Two fibre cables enter a drawer through this part, 10,000 a year, and their pull must end in it. Measure from the drawer's floor and the inner face of its rear wall, at the middle of a window 106 mm wide that is open at the top and cut through to the floor. M3 screws come through the wall 58 mm either side at height 19.6, and an M4 stud rises from the floor 22 mm in. The wall's bend fills the corner beside the window up to 1.2 mm, and headroom is 39 mm. The PG16 glands (22.5 mm thread, locknut 30 mm across flats) sit 30 mm either side at height 17.6. The outboard one, on the left seen with the drawer's front pointing away, must drop in with its cable fitted; the inboard cable is at most 9 mm thick and gets its gland afterwards. Two pressed-in M4 posts (7.1 mm holes), 27 mm either side and 40 mm in, hold the strength rods 18.2 mm above the floor against 50 N each.

The pull of both rods, 100 N about 17 mm above the middle of the sheet, wants to tip the posts. So the posts stand on a foot that is one piece with the upright plate and bolted to the floor. I make it in 2 mm DC01 on a progressive die, with powder coat and clinched M3 nuts.

The foot has to leave the plate between two locknuts that still need turning. A neck 36 mm wide does that, and it widens to 72 mm only 12 mm in, past the nuts. If the neck took the whole moment it would see 72 MPa. Reliefs 2 mm wide at each side free the bend. Their corners are the most stressed places and need a pull test.

The outboard opening is a 23 mm U. The inboard one is a 23 mm round with a 10 mm neck, so a thin cable slips in and the gland is then held all round but for the neck. The plate is 128 mm wide to overlap the wall, and its lower edge starts 1.2 mm up, above the wall's bend.

The model, in FreeCAD:

```python
"""Left entry plate. Origin: middle of the window, on the wall's inner face, 2.4 mm below the top of the drawer's floor."""

import math

import FreeCAD as App
import Part
from FreeCAD import Vector

T = 1.2
CORNER_R = 2
HEIGHT = 43
FLOOR_Z = 2 * T
WALL_Z = 39.5  # top of the rear wall and of this plate
GLAND_D, GLAND_Z, GLAND_PITCH, NECK = 23, 20, 60, 10
ENTRY_SCREW_PITCH, ENTRY_SCREW_Z = 116, 22
T_ENTRY, ENTRY_W, ENTRY_Z0 = 2, 128, FLOOR_Z + T  # bears the cables; its ends lie behind the wall
STEM_W, STEM_L, ENTRY_FOOT_W, ENTRY_FOOT_L, ENTRY_STUD_Y = 36, 12, 72, 48, 22  # foot, bolted to the floor
STEM_RELIEF, STEM_RELIEF_Z = T_ENTRY, FLOOR_Z + 2.5 * T_ENTRY  # bend reliefs in the lower edge
FOOT_HOLE = 5
CLINCH_HOLE = 4.2
ANCHOR_X = GLAND_PITCH / 2 - 3
ANCHOR_Y = 40
POST_D = 7.1
SIDES = (-1, 1)
X, Y, Z = Vector(1, 0, 0), Vector(0, 1, 0), Vector(0, 0, 1)


def edges_along(shape, axis):
    return [e for e in shape.Edges if abs(e.tangentAt(e.FirstParameter).dot(axis)) > 0.999]


side = -1

plate = Part.makeBox(ENTRY_W, T_ENTRY, WALL_Z - ENTRY_Z0, Vector(-ENTRY_W / 2, 0, ENTRY_Z0))
plate = plate.makeFillet(CORNER_R, edges_along(plate, Y))
relief_w = STEM_W + 2 * STEM_RELIEF
plate = plate.cut(Part.makeBox(relief_w, T_ENTRY, STEM_RELIEF_Z, Vector(-relief_w / 2, 0, 0)))
# Keyhole inboard, U opening outboard
for s, mouth in zip(SIDES, (NECK, GLAND_D)):
    x = side * s * GLAND_PITCH / 2
    plate = plate.cut(Part.makeCylinder(GLAND_D / 2, T_ENTRY, Vector(x, 0, GLAND_Z), Y))
    plate = plate.cut(Part.makeBox(mouth, T_ENTRY, HEIGHT, Vector(x - mouth / 2, 0, GLAND_Z)))
for s in SIDES:
    screw = Vector(s * ENTRY_SCREW_PITCH / 2, 0, ENTRY_SCREW_Z)
    plate = plate.cut(Part.makeCylinder(CLINCH_HOLE / 2, T_ENTRY, screw, Y))

bend = 2 * T_ENTRY  # outside radius


def stem_point(y, z):
    return Vector(-STEM_W / 2, y, z)


def bend_middle(radius):
    d = radius * math.sqrt(0.5)
    return stem_point(bend - d, FLOOR_Z + bend - d)


p = [
    stem_point(0, STEM_RELIEF_Z),
    stem_point(0, FLOOR_Z + bend),
    stem_point(bend, FLOOR_Z),
    stem_point(STEM_L, FLOOR_Z),
    stem_point(STEM_L, FLOOR_Z + T_ENTRY),
    stem_point(bend, FLOOR_Z + T_ENTRY),
    stem_point(T_ENTRY, FLOOR_Z + bend),
    stem_point(T_ENTRY, STEM_RELIEF_Z),
]
profile = [
    Part.LineSegment(p[0], p[1]),
    Part.Arc(p[1], bend_middle(bend), p[2]),
    Part.LineSegment(p[2], p[3]),
    Part.LineSegment(p[3], p[4]),
    Part.LineSegment(p[4], p[5]),
    Part.Arc(p[5], bend_middle(bend - T_ENTRY), p[6]),
    Part.LineSegment(p[6], p[7]),
    Part.LineSegment(p[7], p[0]),
]
stem = Part.Face(Part.Wire([c.toShape() for c in profile])).extrude(X * STEM_W)

foot = Part.makeBox(
    ENTRY_FOOT_W, ENTRY_FOOT_L - STEM_L, T_ENTRY, Vector(-ENTRY_FOOT_W / 2, STEM_L, FLOOR_Z)
)
foot = foot.makeFillet(CORNER_R, edges_along(foot, Z))
foot = foot.cut(Part.makeCylinder(FOOT_HOLE / 2, T_ENTRY, Vector(0, ENTRY_STUD_Y, FLOOR_Z)))
for s in SIDES:
    anchor = Vector(s * ANCHOR_X, ANCHOR_Y, FLOOR_Z)
    foot = foot.cut(Part.makeCylinder(POST_D / 2, T_ENTRY, anchor))

result = plate.fuse(stem).fuse(foot).removeSplitter()
Part.show(result)
```
